Four solar panels stand upright round a buoy's mast, an aluminium pipe of 114.3 mm. Design the piece that carries their lower edges; another piece, welded to the mast 330 mm higher, holds their tops.

Each panel is 350 mm wide, 330 mm high and 50 mm deep, and weighs 1.6 kg. Its back stands 177 mm from the mast's axis. In its lower rim are two M6 threads, 90 mm to each side of its middle and 200 mm from the axis. Frames may differ by 1 mm in height, and tightening the bolts mustn't strain them. Spray that gets behind the panels has to drain and dry. Needed: 20 a year.

A stiff plate would pull on any frame that is a little short. This one is a hub with eight separate arms, one under each thread, laser-cut from 4.76 mm 5052 sheet and welded to the mast.

Each arm is 36 mm wide and free over about 92 mm up to its bolt. Worked as a plain cantilever, it gives way by 1 mm under some 87 N, at about 59 MPa, well below the sheet's yield of some 190 MPa. The arms therefore spring to the frame's height as the bolts are tightened, and the panels' small weight hardly bends them.

The gaps between the arms let spray fall through and air rise. The arms end 215 mm from the axis, under the frames and inside their front faces at 227 mm. The 8 mm holes give the M6 threads 1 mm of play all round. Extruded pipe of this size may be some 0.6 mm oversize, and a bore only 0.3 mm wider than the nominal 114.3 mm then won't go on. The bore therefore follows the pipe itself, 0.3 mm wider than its largest diameter. Before the sheet is cut, measure the pipe and enter that diameter in the program as PIPE_D. Until then it stands at 114.9 mm, for an oversize pipe, which makes the bore 115.2 mm.

The model, in CadQuery:

```python
"""Head floor. A hub with eight arms, two under each panel; they spring to the frames' height, and spray passes between them."""

import cadquery as cq

T5 = 4.76
EDGE_BREAK = 0.5
MAST_D = 114.3
PIPE_D = MAST_D + 0.6  # an oversize pipe; enter the mast's largest diameter as measured before the sheet is cut
PANEL_HOLE = 8
PANEL_BOLT_R, PANEL_BOLT_X, ARM_W, ARM_R, HEAD_BORE = 200, 90, 36, 215, PIPE_D + 0.3


def grid(size, at=(0, 0)):
    """The four corners of a rectangle."""
    return [(at[0] + i * size[0] / 2, at[1] + j * size[1] / 2) for i in (-1, 1) for j in (-1, 1)]


PANEL_HOLES = [*grid((2 * PANEL_BOLT_X, 2 * PANEL_BOLT_R)), *grid((2 * PANEL_BOLT_R, 2 * PANEL_BOLT_X))]

arms = (
    cq.Workplane("XY")
    .pushPoints([(-PANEL_BOLT_X, 0), (PANEL_BOLT_X, 0)])
    .rect(ARM_W, 2 * ARM_R)
    .extrude(T5)
)

floor = (
    cq.Workplane("XY")
    .rect(2 * PANEL_BOLT_X, 2 * PANEL_BOLT_X)
    .extrude(T5)
    .union(arms)
    .union(arms.rotate((0, 0, 0), (0, 0, 1), 90))
    .edges("|Z")
    .fillet(8)
    .faces(">Z")
    .workplane(origin=(0, 0, 0))
    .hole(HEAD_BORE)
)

# the outline and the bore are broken, the bolt holes stay sharp
floor = (
    floor.faces("|Z")
    .edges()
    .chamfer(EDGE_BREAK)
    .faces(">Z")
    .workplane(origin=(0, 0, 0))
    .pushPoints(PANEL_HOLES)
    .hole(PANEL_HOLE)
)

result = floor
```
